Body pads on a child's standing trainer have a foam cushion, 125 × 200 mm with 30 mm corners, that needs a stiff back by which it is screwed to two lugs on a tilting bar. The same back should serve upright hip pads and a chest pad that lies on its side: each time there are four M5 screws from behind in a 65 × 40 mm rectangle, with the 65 mm across the pad and the centre 55 mm above the middle for the hips, and with the 65 mm along the pad and centred for the chest. A leaning child spreads up to 250 N over the cushion, no hard edge may be felt through it, pads are wiped daily, and 300 a year are needed.

One plate with both hole patterns saves a second part, so it has eight holes of 6.4 mm for clinch nuts. These give M5 threads in thin sheet and let the pad come off from behind.

The sheet is aluminium 5052, 3.04 mm thick. The worst section runs through the four holes about 35 mm above the middle. Below it hangs 127 mm of plate with 173 N on it, which makes 11 N m; on the remaining 128 mm³ that is about 85 MPa, well below what the sheet yields at.

The outline stays 8 mm inside the cushion all round: 109 × 184 mm with 22 mm corners. Foam therefore covers every edge.

It is laser-cut flat with all its holes, tumbled to take the burr off, and anodised against the daily wiping.

The part in build123d (millimetres):

```python
"""Pad plate."""

from functools import cache
from build123d import *

PLATE_T = 3.04
PAD, PAD_R = (125, 200, 26), 30
PAD_INSET = 8
BRACKET_W = 44
LUG_W = 20
LUG_SCREW = 20
CLINCH_D = 6.4
LUG_AT = BRACKET_W / 2 + 0.5 + LUG_W / 2
HIP_BAR_UP = 55  # above the pad's middle
CUT = Mode.SUBTRACT
PLATE_HOLES = [(s * LUG_AT, HIP_BAR_UP + t * LUG_SCREW) for s in (1, -1) for t in (1, -1)] + [(t * LUG_SCREW, s * LUG_AT) for s in (1, -1) for t in (1, -1)]


@cache
def make_pad_plate():
    """One set of holes for an upright hip pad, one for the lying chest pad."""
    with BuildPart() as plate:
        with BuildSketch():
            RectangleRounded(PAD[0] - 2 * PAD_INSET, PAD[1] - 2 * PAD_INSET, PAD_R - PAD_INSET)
            with Locations(*PLATE_HOLES):
                Circle(CLINCH_D / 2, mode=CUT)
        extrude(amount=PLATE_T)
    return plate.part


result = make_pad_plate()
```
